A telescopic rail hangs from the front post of a 19-inch rack by this bracket. Take x = 0 at the back of the rail's fixed member, positive into the rack's middle; y = 0 at its front end, rearward; z = 0 at mid-height.

The fixed member is 45 mm high and 14 deep in x. Two M4 screws hold it, at y = 65 and 125, with nuts 3.2 mm high on the bracket's outside. The post's front face is at y = −4, and its inner edge at x = −5.15, which the nuts must clear as the rail is put in from the front. Its 9.5 mm square holes are at x = −12.7, z = 0 and ±15.875. The outer two take M6 rack screws; the middle one faces an M6 standoff with an 8.7 mm shank, to be held in the bracket.

In front of the post, stay within 44.45 mm of height and x = −21.5. The post carries up to 230 N downward, and the rail tries to tilt forward. Dry rooms; 50,000 a year.

The narrow place is between rail and post: 5.15 mm for sheet and nut. A 1.5 mm sheet with the 3.2 mm nut takes 4.7 mm; 2 mm would take 5.2 and foul the post. So it is 1.5 mm DC01, made in a progressive die and powder coated.

The bracket is a channel round the back of the rail. Its flanges run from y = 6.5 to 137 and take the tilting moment, so the two screws need not. They leave 0.35 mm above and below the rail, which also gives the coat room.

The ear turns outward onto the post's front face and is 44 mm high. Its slots, 11.5 × 7 mm, let an M6 screw shift 2.75 mm each way across the rack, though the standoff leaves the ear only 0.4 mm in its square hole. An 8.7 mm hole between them takes the standoff. Reliefs 2 mm wide separate the ear's bend from the flanges' bends, and the ear's corners are rounded to 3 mm.

CAD program (OpenSCAD, mm):

```openscad
// Front bracket.

$fn = 96;
eps = 0.01;

HEIGHT = 45;
M4_HOLE = 4.5;
FRONT_SCREWS = [65, 125];
SHEET = 1.5;
BEND_R = 1.5;
CORNER = 3;
BRACKET_HALF = HEIGHT / 2 + 0.35 + SHEET;
FLANGE_X = 11;
FLANGE_CORNER = 1;
RELIEF = 2;
EAR_H = 44;
EAR_HOLE_X = -12.7;
EAR_PITCH = 31.75;
EAR_SLOT = [11.5, 7];
EAR_TIP_X = EAR_HOLE_X - 8.75;
RELIEF_Z = BRACKET_HALF - SHEET - BEND_R;
CLINCH_HOLE = 8.7;
EAR_ZS = [EAR_PITCH / 2, -EAR_PITCH / 2];
FRONT_BRACKET = [-5.5, 6.5, 137];  // y of the ear's outer face, and of the near and the far end of the flanges

ear_y = FRONT_BRACKET[0];
near = FRONT_BRACKET[1];
far = FRONT_BRACKET[2];
OUTER_R = BEND_R + SHEET;

function arc(c, r, from, to, steps = 24) =
    [for (i = [0 : steps]) let (a = from + (to - from) * i / steps) c + r * [cos(a), sin(a)]];

// extrudes an x-z profile from y0 to y1
module along_y(y0, y1) {
    translate([0, y1, 0])
        rotate([90, 0, 0])
            linear_extrude(y1 - y0)
                children();
}

module ear() {
    bend = [-OUTER_R, ear_y + OUTER_R];
    intersection() {
        linear_extrude(EAR_H + 2 * eps, center = true)
            polygon(concat(
                [[0, near + eps]],
                arc(bend, OUTER_R, 0, -90),
                [[EAR_TIP_X - eps, ear_y], [EAR_TIP_X - eps, ear_y + SHEET]],
                arc(bend, BEND_R, -90, 0),
                [[-SHEET, near + eps]]
            ));

        // outline with rounded corners at the tip
        along_y(ear_y - eps, near + 2 * eps)
            hull() {
                for (z = [-1, 1] * (EAR_H / 2 - CORNER))
                    translate([EAR_TIP_X + CORNER, z])
                        circle(CORNER);
                translate([-OUTER_R, -EAR_H / 2])
                    square([OUTER_R + eps, EAR_H]);
            }
    }
}

// reliefs at the ends of the flanges
module reliefs() {
    for (side = [0, 1])
        mirror([0, 0, side])
            translate([-SHEET - eps, 0, 0])
                rotate([90, 0, 90])
                    linear_extrude(SHEET + 2 * eps) {
                        translate([near - RELIEF / 2, RELIEF_Z])
                            circle(RELIEF / 2);
                        translate([near - RELIEF, RELIEF_Z])
                            square([RELIEF + 2 * eps, 2 * RELIEF]);
                    }
}

// x-z section with bends of radius r, open ended at x = end
module bent_section(r, end) {
    hull() {
        for (z = [-RELIEF_Z, RELIEF_Z])
            translate([BEND_R, z])
                circle(r);
        translate([BEND_R, -RELIEF_Z - r])
            square([end - BEND_R, 2 * (RELIEF_Z + r)]);
    }
}

module channel() {
    intersection() {
        along_y(near - eps, far + eps)
            difference() {
                bent_section(OUTER_R, FLANGE_X + eps);
                bent_section(BEND_R, FLANGE_X + 2 * eps);
            }

        // side view with rounded flange corners
        linear_extrude(2 * (BRACKET_HALF + eps), center = true)
            hull() {
                translate([-OUTER_R, near])
                    square([OUTER_R, far - near]);
                for (y = [near + FLANGE_CORNER, far - FLANGE_CORNER])
                    translate([FLANGE_X - FLANGE_CORNER, y])
                        circle(FLANGE_CORNER);
            }
    }
}

module screw_holes() {
    for (y = FRONT_SCREWS)
        translate([0, y, 0])
            rotate([0, 90, 0])
                cylinder(h = 2 * (SHEET + eps), d = M4_HOLE, center = true);
}

module ear_slots() {
    along_y(ear_y - eps, ear_y + SHEET + eps)
        for (z = EAR_ZS)
            hull()
                for (x = [-1, 1] * (EAR_SLOT[0] - EAR_SLOT[1]) / 2)
                    translate([EAR_HOLE_X + x, z])
                        circle(d = EAR_SLOT[1]);
}

module clinch_hole() {
    along_y(ear_y - eps, ear_y + SHEET + eps)
        translate([EAR_HOLE_X, 0])
            circle(d = CLINCH_HOLE);
}

difference() {
    union() {
        difference() {
            ear();
            reliefs();
        }
        channel();
    }
    screw_holes();
    ear_slots();
    clinch_hole();
}
```
